Each of the twelve stator slots in our small 400 V motor needs insulation between its wires and the steel.

The stack is 40 mm long. Measured from the motor's axis, a slot has a round bottom of 4.5 mm radius centred at 25.8 mm. Its straight sides lean 15° each and close in toward a flat top at 21.2 mm, where a 2.2 mm mouth opens to the bore. The slot's area is 69 mm².

The slot holds 540 enamelled wires with 0.25 mm copper. They leave the stack straight for 2.5 mm at each end and then bend round to other slots.

After winding, a separate U-shaped film closes the mouth. Its legs lie inside this part and need 2.5 mm of straight overlap on each side.

Each phase sees 230 V. The finished stator is varnished and runs continuously in air up to 40 °C. With twelve to a motor, that makes 60,000 a year.

Wire room is what the insulation competes with, so I keep the liner at 0.2 mm of polyester film. Its section is about 23 mm long, so it takes 23 × 0.2 = 4.6 mm² of the slot's 69 mm². The wires hold 26.5 mm² of copper.

The blank is a plain rectangle, cut with a steel-rule die and formed hot to a U. Its outside follows the 4.5 mm slot bottom and continues up both sides in straight 3.5 mm legs. They stop just short of the slot's top. That gives the closing film its 2.5 mm of straight overlap, with room for that film's bend above it.

The length is 45 mm, so 2.5 mm stands out at each end of the 40 mm stack. These cuffs keep the wires off the sharp edges of the end sheets until they bend away. The varnish later bonds liner, wires and steel.

The model, in FreeCAD:

```python
"""Slot liner."""

import FreeCAD as App
import Part
from FreeCAD import Vector
from math import cos, radians, sin

STACK_L = 40
SLOTS = 12
SLOT_AT = 25.8
SLOT_R = 4.5
LINER_T = 0.2
LINER_LEG = 3.5
CUFF = 2.5


def polar(r, angle, about=(0, 0)):
    return about[0] + r * cos(radians(angle)), about[1] + r * sin(radians(angle))


lean = 180 / SLOTS

# with a cuff at each end
z = -CUFF
edges = []
ends = []
for r, side in ((SLOT_R, 1), (SLOT_R - LINER_T, -1)):  # out along one face, back along the other
    x, y = polar(r, 90 + lean, (SLOT_AT, 0))
    u, v = polar(LINER_LEG, 180 + lean, (x, y))
    y, v = side * y, side * v
    if ends:
        edges.append(Part.LineSegment(ends[-1], Vector(u, v, z)).toShape())
    edges.append(Part.LineSegment(Vector(u, v, z), Vector(x, y, z)).toShape())
    edges.append(Part.Arc(Vector(x, y, z), Vector(SLOT_AT + r, 0, z), Vector(x, -y, z)).toShape())
    edges.append(Part.LineSegment(Vector(x, -y, z), Vector(u, -v, z)).toShape())
    ends += [Vector(u, v, z), Vector(u, -v, z)]
edges.append(Part.LineSegment(ends[-1], ends[0]).toShape())

profile = Part.Face(Part.Wire(edges))
liner = profile.extrude(Vector(0, 0, STACK_L + 2 * CUFF))

result = liner
Part.show(result)
```
